- Hangs under an analyzer's console floor, carries the titration cell and screens it from the steam generator behind.
- Datum: cart corner at floor level; x to the rear, y along the cart, z up.
- Console floor: underside at z 847. Inner face of the rear rail: x 675.
- Titration cell: bolts to a face at y 430 with two M5 screws from behind, at x 560 and 620, z 388. It weighs 15 N, 50 mm in front of that face.
- A control panel ties to the same face with M4 screws at x 530, z 400 and 440.
- A distillate tube passes at x 640, z 582, in a grommet for a 16 mm hole.
- A sloping drip roof joins the rear of the face.
- Room: nothing beyond y 440, or below z 340, the top of a suction pump underneath.
- Steam, drips of lye; 120 a year.

The cell pulls with 15 × 50 = 750 N mm, 459 mm below the console floor. A flat 2 mm strip 155 mm wide, held only at its top, would lean about 4 mm under that. A bend costs less than thicker plate, so the panel is an L.

- The wing is 155 mm wide with its front at y 430, and carries everything.
- The return runs 197 mm along the rear rail's plane and stiffens the wing.
- Both are 497 mm high, from the console floor down to z 350.

It is 2 mm 304, laser-cut, bent once and welded along its top edge. The cell's screws pass 5.5 mm holes. The control panel's screws come from the front, so the wing has 5.4 mm holes for pressed-in M4 nuts. The grommet has its 16 mm hole.

CAD program (OpenSCAD, mm):

```openscad
// Back panel. x and y are the cart's; z starts at the panel's lower edge, 350 above the floor.

$fn = 96;

TUBE = 25;
SHEET = 2;
PLATE = 3;
CLEAR_5 = 5.5;
CLINCH_4 = 5.4;  // holes for clinch nuts, where a sheet is thinner than its screw
FUNNEL_HOLE = 16;
DEPTH = 700;
HEIGHT = 850;
CEILING = HEIGHT - PLATE;
BACK_X = DEPTH - TUBE;
BACK_Y = 235;
BACK_Z = 350;
WING_X = 520;
WING_Y = 430;
CELL_X = 590;
CELL_Z = 410;
CELL_SCREW_X = [-30, 30];
CELL_SCREW_DROP = 22;
CONDENSER_X = 640;
DISTILLATE_Z = 582;
PANEL_TIES = [[530, 400], [530, 440]];
eps = 0.01;

function shifted(points, by) = [for (p = points) p + by];

function arc(centre, r, start, end, steps = $fn / 4) =
    [for (i = [0:steps])
        let (a = start + (end - start) * i / steps)
        centre + r * [cos(a), sin(a)]];

// Sheet bent with an inside radius of one thickness.
module folded(height) {
    bend = [BACK_X - 2 * SHEET, WING_Y - SHEET];
    linear_extrude(height)
        polygon(concat(
            [[BACK_X, BACK_Y]],
            arc(bend, 2 * SHEET, 0, 90),
            [[WING_X, WING_Y + SHEET], [WING_X, WING_Y]],
            arc(bend, SHEET, 90, 0),
            [[BACK_X - SHEET, BACK_Y]]
        ));
}

// Holes through the wing, at (x, z) places.
module hole(d, places) {
    for (p = places)
        translate([p[0], WING_Y - eps, p[1]])
            rotate([-90, 0, 0])
                cylinder(d = d, h = SHEET + 2 * eps);
}

difference() {
    folded(CEILING - BACK_Z);
    hole(FUNNEL_HOLE, [[CONDENSER_X, DISTILLATE_Z - BACK_Z]]);
    hole(CLINCH_4, shifted(PANEL_TIES, [0, -BACK_Z]));
    hole(CLEAR_5, [for (x = CELL_SCREW_X) [CELL_X + x, CELL_Z - CELL_SCREW_DROP - BACK_Z]]);
}
```
